This part is the fixed frame of a small robot's base axis; 400 a year, dry indoor use. Millimetres: x from the free end, y from the centreline, z from the mounting face. Two 15-wide rails seat at z9, y±38, x18.5–426.5, with seven M4 holes at 60 pitch from x42.5. A stop block (x0–18, 92 wide) and a bearing housing (x427–504, 60 wide) also seat at z9: M5 at x12, y±8/±40 and x437/487, y±12; 4 mm pins at x12, y±20 and x437/487, y0. Sensor board: M3 at x90.5/237.5/384.5, y−12.5. Earth: M4, x512, y−52. Below: M6 at x40/292/544, y±53.5; 5 mm pins at x166/418, y53.5. End caps at x0 and x584: M3 at y±60, z27 and y±29, z6. The carriage, with its guide blocks, runs 110 wide below z33, 115 wide from there to z56.5, 134 wide above. It brings 36 N·m of roll; a crash puts 3.1 kN on either block.

The section is the same along the whole length and open at the top for the carriage, so I extrude it in 6063-T6 and machine only back, seats, ends and holes. From solid it would start as an 11 kg block.

The floor is 10 mm thick. That leaves 9 mm under the rails for the M4 threads, and room to sink the blocks' M5 heads 5.5 mm into the back, so the mounting face stays flat. The 5 mm walls end at z 55, below the carriage's wings, and the lips stand 1.5 mm clear of the carriage at each side.

Each rail lies in a groove 1 mm deep and 0.5 mm wider than the rail. It is pushed against the inner flank, which is the datum. The pads for stop block and housing are milled to the same level as the rail seats, so screw and rails share one height.

The caps' lower threads lie within the floor, and the upper ones in round beads on the walls.

The model, in FreeCAD:

```python
"""X body."""

import math
import FreeCAD as App
import Part
from FreeCAD import Vector

PITCH = {2: 0.4, 3: 0.5, 4: 0.7, 5: 0.8, 6: 1.0}
CLEARANCE = {2: 2.4, 3: 3.4, 4: 4.5, 5: 5.5, 6: 6.6}
COUNTERBORE = {3: (6, 3.5), 4: (7.5, 4.5), 5: (9.5, 5.5), 6: (11, 6.5)}  # diameter, depth
PIN = 4
DOWEL = 5
SLIP = 0.02
UP = (0, 0, 1)
DOWN = (0, 0, -1)
FORE = (-1, 0, 0)
AFT = (1, 0, 0)


def grid(xs, ys):
    return [(x, y) for x in xs for y in ys]


def both(*sizes):
    return [side * size for size in sizes for side in (-1, 1)]


def row(first, last, count):
    return [first + (last - first) * k / (count - 1) for k in range(count)]


guide_width, guide_screw, guide_pitch = 15, 4, 60
BEAD_R, PORT_DEPTH = 3.4, 9
SEAT_DEPTH, SEAT_PLAY = 1, 0.5  # the rail's groove; its other flank is the datum edge
PAD_PLAY = 0.5
PAD_R = 5.5
RAIL_GAP = 0.5
END_SCREW_INSET = 6
FLAG_T = 1
EARTH_SCREW = 4

stroke = 250
length, width, wall_top, wall, lip, groove = 584, 130, 55, 5, 59, 15
bead_z = 27
ports = grid(both(60), [bead_z]) + grid(both(29), [6])
floor = 10
rails = both(38)
end_l, end_half, end_screw_ys, end_pin_y, block_screw = 18, 46, both(8, 40), 20, 5
housing_x, housing_l, housing_half, housing_screws = 427, 77, 30, grid((10, 60), both(12))
flag_x, flag_y, earth = 20, -12, (512, -52)
mount_screw, mount_holes, mount_dowels = 6, grid((40, 292, 544), both(53.5)), grid((166, 418), [53.5])

# The sizes that follow from the module's own.
seat = floor - SEAT_DEPTH
first = (end_l + housing_x - stroke) / 2
motor_x = housing_x + housing_l
rail_x = end_l + RAIL_GAP
rail_l = housing_x - RAIL_GAP - rail_x
holes = int((rail_l - 20) // guide_pitch) + 1
rail_holes = [rail_l / 2 + (k - (holes - 1) / 2) * guide_pitch for k in range(holes)]
rail_screws = grid([rail_x + x for x in rail_holes], rails)
end_screws, end_pins = (grid([end_l - END_SCREW_INSET], ys) for ys in (end_screw_ys, both(end_pin_y)))
housing_pins = [(x, 0) for x in sorted({x for x, _ in housing_screws})]
block_pins = end_pins + [(housing_x + x, y) for x, y in housing_pins]
board_y = flag_y - FLAG_T / 2
board_x = first + flag_x - 32
board_holes = row(5, stroke + 49, math.ceil((stroke + 44) / 150) + 1)
board_screws = [(board_x + x, board_y) for x in board_holes]


def facing(way, level, points):
    """Places on a face that looks along an axis; the points give the two other coordinates."""
    k = [abs(w) for w in way].index(1)
    inward = Vector(*way) * -1
    return [(Vector(*p[:k], level, *p[k:]), inward) for p in points]


def drilled(shape, places, d, depth):
    return shape.cut([Part.makeCylinder(d / 2, depth, point, inward) for point, inward in places])


def tapped(shape, places, size, depth):
    """A blind thread, with its core hole three pitches deeper."""
    shape = drilled(shape, places, size, depth)
    return drilled(shape, places, size - PITCH[size], depth + 3 * PITCH[size])


def counterbored(shape, places, size, through):
    shape = drilled(shape, places, CLEARANCE[size], through)
    return drilled(shape, places, *COUNTERBORE[size])


def body_section():
    """A channel with a groove in each side, inturned lips, and beads for the caps' screws."""
    side, inside = width / 2, width / 2 - wall
    low, high = bead_z - BEAD_R, bead_z + BEAD_R
    right = [(side - 2, 0), (side, 2), (side, groove - 2), (side - 1.2, groove - 1), (side - 1.2, groove + 1), (side, groove + 2),
             (side, wall_top - 3), (side - 3, wall_top), (lip, wall_top), (lip, wall_top - 3),
             (inside, wall_top - 3 - inside + lip), (inside, high)]
    left = [(-y, z) for y, z in reversed(right)]
    outside = Part.makePolygon([Vector(0, y, z) for y, z in left + right])
    trough = Part.makePolygon([Vector(0, y, z) for y, z in [(inside, low), (inside, floor), (-inside, floor), (-inside, low)]])
    right_bead = Part.Arc(Vector(0, inside, high), Vector(0, inside - BEAD_R, bead_z), Vector(0, inside, low)).toShape()
    left_bead = Part.Arc(Vector(0, -inside, low), Vector(0, BEAD_R - inside, bead_z), Vector(0, -inside, high)).toShape()
    return Part.Face(Part.Wire(outside.Edges + [right_bead] + trough.Edges + [left_bead]))


def rail_seats():
    """Each groove's two flanks, the datum edge first; on X it is the inner one."""
    return [(y - side * guide_width / 2, y + side * (guide_width / 2 + SEAT_PLAY)) for y in rails for side in [1 if y > 0 else -1]]


def pads():
    """Where the end block and the housing stand: the middle, length and width of each pad."""
    return [((start + end) / 2, end - start + 2 * (PAD_R + PAD_PLAY), 2 * (half + PAD_PLAY))
            for start, end, half in ((0, end_l, end_half), (housing_x, motor_x, housing_half))]


channel = body_section().extrude(Vector(length, 0, 0))
for flanks in rail_seats():
    channel = channel.cut(Part.makeBox(length, max(flanks) - min(flanks), SEAT_DEPTH, Vector(0, min(flanks), seat)))
for x, pad_l, pad_w in pads():
    pad = Part.makeBox(pad_l, pad_w, SEAT_DEPTH, Vector(x - pad_l / 2, -pad_w / 2, seat))
    pad = pad.makeFillet(PAD_R, [e for e in pad.Edges if e.BoundBox.ZLength > SEAT_DEPTH / 2])
    channel = channel.cut(pad)
channel = channel.removeSplitter()

channel = drilled(channel, facing(UP, floor, [earth]), EARTH_SCREW, floor)
channel = drilled(channel, facing(UP, floor, rail_screws), guide_screw, floor)
channel = drilled(channel, facing(UP, floor, board_screws), 3, floor)
channel = drilled(channel, facing(DOWN, 0, mount_holes), mount_screw, floor)
channel = drilled(channel, facing(DOWN, 0, mount_dowels), DOWEL + SLIP, floor)
channel = drilled(channel, facing(DOWN, 0, block_pins), PIN + SLIP, floor)
channel = counterbored(channel, facing(DOWN, 0, end_screws + [(housing_x + x, y) for x, y in housing_screws]), block_screw, floor)
channel = tapped(channel, facing(FORE, 0, ports) + facing(AFT, length, ports), 3, PORT_DEPTH)

result = channel.removeSplitter()
Part.show(result)
```
